Needed: 400 a year, for the driven aisle wheels of a 1,500 kg pallet shuttle. The part carries the wheel and takes the drive from a gear, passing half of it to a chain sprocket. Distances run outward from the end plate's inner face, in mm.

- Wheel: seats at 48; its recess is Ø72 × 2; six M6 screws on Ø55.
- Bearings, bore 30: −8 to 8 and 21 to 37, with a loose spacer between.
- Sprocket, bore 20: −28 to −8; key 6 × 6 × 16.
- Gear, bore 20: −58 to −28, with its teeth from −58 to −40 at radius 37; key 6 × 6 × 25.
- An M6 screw and a washer at the inner end hold the whole stack.
- Wheel load 5.7 kN, acting at 37.5; torque from the gear up to 53 N·m.
- Temperatures from −40 to +50 °C.

Everything is threaded on from the inner end, so the diameters fall in steps: a Ø72 flange, a Ø30 journal, a Ø20 tail. All are turned in one chucking, and the wheel runs true to its bearings.

The wheel load acts only 8.5 mm beyond the outer bearing's middle. That is 48 N·m, or 18 MPa in the journal. The tail works harder: the gear's 1.5 kN acts 41.5 mm past the journal and bends Ø20 with 80 MPa. 42CrMo4 leaves room for chain pull, keyways and shocks.

The flange is 10 mm thick. Its rim centres the wheel, and its six threads go right through. A Ø38 collar 1 mm high behind it meets only the bearing's inner ring.

The tail ends at −57.5, 0.5 mm inside the gear, so the end screw clamps the stack and not the axle. The two keyways lie in line and are cut together.

CAD program (FreeCAD, mm):

```python
"""Long stub axle."""

import math
import FreeCAD as App
import Part
from FreeCAD import Vector

PITCH = {3: 0.5, 4: 0.7, 5: 0.8, 6: 1, 8: 1.25, 10: 1.5, 12: 1.75}  # ISO 261 coarse threads
LEAD = 0.5  # lead-in chamfer of every fit
SLIP = 0.03  # comes off a shaft or spigot that slides into its bore
TIGHT = 0.01  # goes on the journal of a bearing's inner ring that turns, k6
STUB_BEARING_BORE, STUB_BEARING_WIDTH = 30, 16  # 6206-2RS NR
# width, height, length, in_shaft: DIN 6885
SPROCKET_KEY = (6, 6, 16, 3.5)
GEAR_KEY = (6, 6, 25, 3.5)


def polar(radius, angle, about=(0, 0)):
    return about[0] + radius * math.cos(math.radians(angle)), about[1] + radius * math.sin(math.radians(angle))


HUB_WEB = 12
HUB_REGISTER = 72
HUB_PCD = 55
HUB_SCREWS = 6
FACE_Y = 490
FASCIA_Y = 550
HOUSING_FLANGE_T = 8
STUB_SPACER_D, STUB_SPACER_L = 38, 13
STUB_FLANGE_T, STUB_END_D = 10, 20
WHEEL_SEAT = FASCIA_Y - HUB_WEB - FACE_Y  # from the inside of the face plate
OUTER_BEARING = STUB_BEARING_WIDTH + STUB_SPACER_L - HOUSING_FLANGE_T
CROSS_SPROCKET_L = 20
DRAW = 0.5  # a shaft ends this far inside its hub, so that the end screw clamps
CROSS_GEAR_FACE, CROSS_GEAR_HUB_L = 18, 12


def drill_depth(d, depth):
    return depth + 2 * PITCH[d]


def tapped(d, depth, z):
    """A blind thread, drilled two pitches deeper."""
    thread = Part.makeCylinder(d / 2, depth, Vector(0, 0, z))
    drill = Part.makeCylinder(round(d - PITCH[d] + 0.01, 1) / 2, drill_depth(d, depth), Vector(0, 0, z))
    return [thread, drill]


def keyway(key, d, z):
    """A keyway on the +x side of a shaft along z."""
    width, height, length, in_shaft = key
    x, r, half = d / 2 - in_shaft, width / 2, (length - width) / 2
    a, b = Vector(x, -r, z - half), Vector(x, r, z - half)
    c, e = Vector(x, r, z + half), Vector(x, -r, z + half)
    slot = Part.Wire([
        Part.Arc(a, Vector(x, 0, z - half - r), b).toShape(),
        Part.LineSegment(b, c).toShape(),
        Part.Arc(c, Vector(x, 0, z + half + r), e).toShape(),
        Part.LineSegment(e, a).toShape(),
    ])
    return Part.Face(slot).extrude(Vector(height, 0, 0))


HUB_HOLES = [polar(HUB_PCD / 2, 360 / HUB_SCREWS * i) for i in range(HUB_SCREWS)]
STUB_SPROCKET_KEY_AT = -HOUSING_FLANGE_T - CROSS_SPROCKET_L / 2
STUB_GEAR_L = CROSS_GEAR_HUB_L + CROSS_GEAR_FACE
STUB_GEAR_KEY_AT = -HOUSING_FLANGE_T - CROSS_SPROCKET_L - STUB_GEAR_L / 2
END_TAP = 13


def stub_end(geared):
    return DRAW - HOUSING_FLANGE_T - CROSS_SPROCKET_L - (STUB_GEAR_L if geared else 0)


def stub_section(geared):
    end, tail, journal, rim = stub_end(geared), (STUB_END_D - SLIP) / 2, (STUB_BEARING_BORE + TIGHT) / 2, (HUB_REGISTER - SLIP) / 2
    step, shoulder, back = DRAW - HOUSING_FLANGE_T, OUTER_BEARING + STUB_BEARING_WIDTH, WHEEL_SEAT - STUB_FLANGE_T
    return [(0, end), (tail - LEAD, end), (tail, end + LEAD), (tail, step), (journal - LEAD, step), (journal, step + LEAD), (journal, shoulder),
            (STUB_SPACER_D / 2, shoulder), (STUB_SPACER_D / 2, back), (rim - LEAD, back), (rim, back + LEAD), (rim, WHEEL_SEAT - LEAD), (rim - LEAD, WHEEL_SEAT), (0, WHEEL_SEAT)]


geared = True

points = [Vector(r, 0, z) for r, z in stub_section(geared)]
section = Part.Face(Part.makePolygon(points + points[:1]))
stub = section.revolve(Vector(0, 0, 0), Vector(0, 0, 1), 360)

cuts = [Part.makeCylinder(6 / 2, STUB_FLANGE_T + 2, Vector(x, y, WHEEL_SEAT - STUB_FLANGE_T - 1)) for x, y in HUB_HOLES]
cuts.append(keyway(SPROCKET_KEY, STUB_END_D, STUB_SPROCKET_KEY_AT))
if geared:
    cuts.append(keyway(GEAR_KEY, STUB_END_D, STUB_GEAR_KEY_AT))
cuts += tapped(6, END_TAP, stub_end(geared))
for tool in cuts:
    stub = stub.cut(tool)

result = stub.removeSplitter()
Part.show(result)
```
